Close the rear end of a motor's cast cover with a part that service staff can take off to reach the plugs.

The cover's rear face is the datum. It is a cross 56.8 mm over its arms, each 38.3 mm wide, with a 43 mm opening in the middle. Round the opening lies an O-ring, 45 mm inside with a 1.5 mm cord, in a groove 1.15 mm deep. Four M3 threads, 6.5 mm deep, lie on a 55 mm circle at 60° and every 90°. A driver with a 6 mm shank must pass the corners on a 63 mm circle, at 45° and every 90°. Inside, a foam pad stuck to your part presses lightly on the plugs.

Nothing may stand more than 5 mm behind the cover. The joint has to keep out dust and splashes at 105 °C.

Flat is enough here: the O-ring's groove is in the cover, so this part only has to press on it. I blank it from 2.5 mm 5052-H32 sheet.

Four countersunk M3 screws keep the rear face flush, so the lid adds just its own 2.5 mm. The countersinks are 6.72 mm wide and 1.7 mm deep, which leaves 0.8 mm of straight hole under each head. An M3 x 8 screw then has 5.5 mm in the cover's 6.5 mm of thread.

The outline follows the cover's cross, so no edge overhangs. Its corner reliefs are 7.8 mm wide, clear of the 6 mm driver, and their points are rounded to 1.3 mm. Powder coat goes everywhere but on the inner face, where the ring needs smooth bare metal.

The part in build123d (millimetres):

```python
"""Cover lid. It has the outline of the cover's rear end"""

import math
from build123d import *

FLANGE = 58
FLANGE_THICK = 7
LENGTH = 146  # mounting face to rear end
MOUNT_PCD = 63
ARM_CORNER = 2
REAR_ARM, REAR_ROOT = 39.5, 2.5  # the wider section of shield and cover
DRIVER_ROOM = 6.6  # in its roots, for the 6 mm shank of a torque driver
HOUSING_LONG = 96
SHIELD_THICK = 7
LID_THICK = 2.5
HOUSING_END = FLANGE_THICK + HOUSING_LONG
COVER_AT = HOUSING_END + SHIELD_THICK
LID_AT = LENGTH - LID_THICK
COVER_LONG = LID_AT - COVER_AT
STOCK = 0.6  # on cast faces that are machined
M3_CLEAR = 3.4
M3_SINK = 6.72
COVER_DRAFT = 1
LID_PCD = 55
LID_ANGLE = 60
LID_CORNER = 1.3


def lean(depth, angle):
    """How far a drafted wall leans over its depth."""
    return depth * math.tan(math.radians(angle))


def polar(radius, angle):
    return radius * math.cos(math.radians(angle)), radius * math.sin(math.radians(angle))


def circle_of(diameter, count, start=0):
    return [polar(diameter / 2, start + 360 * k / count) for k in range(count)]


def outline(corners, plane=Plane.XY):
    """A sketch through corners (x, y) or (x, y, radius)."""
    with BuildSketch(plane) as sketch:
        Polygon(*[c[:2] for c in corners], align=None)
        for x, y, radius in (c for c in corners if len(c) == 3):
            fillet(sketch.vertices().sort_by_distance((x, y, 0))[0], radius)
    return sketch.sketch


def cross(size, arm, root):
    """Corners of the cross-shaped section."""
    quarter = [(size / 2, arm / 2, ARM_CORNER), (arm / 2, arm / 2, root), (arm / 2, size / 2, ARM_CORNER)]
    return [(x * c - y * s, x * s + y * c, r) for c, s in ((1, 0), (0, 1), (-1, 0), (0, -1)) for x, y, r in quarter]


MOUNT_HOLES = circle_of(MOUNT_PCD, 4, 45)
LID_SCREWS = circle_of(LID_PCD, 4, LID_ANGLE)

slim = 2 * lean(COVER_LONG + STOCK, COVER_DRAFT)
with BuildPart() as lid:
    with BuildSketch() as flat:
        add(outline(cross(FLANGE - slim, REAR_ARM - slim, REAR_ROOT)))
        with Locations(*MOUNT_HOLES):
            Circle((DRIVER_ROOM + slim) / 2, mode=Mode.SUBTRACT)
        fillet(flat.vertices().filter_by(lambda v: min(math.dist((v.X, v.Y), p) for p in MOUNT_HOLES) < (DRIVER_ROOM + slim) / 2 + 0.01), LID_CORNER)
    extrude(amount=LID_THICK)
    with Locations(*[(x, y, LID_THICK) for x, y in LID_SCREWS]):
        CounterSinkHole(M3_CLEAR / 2, M3_SINK / 2, counter_sink_angle=90)

result = lid.part
```
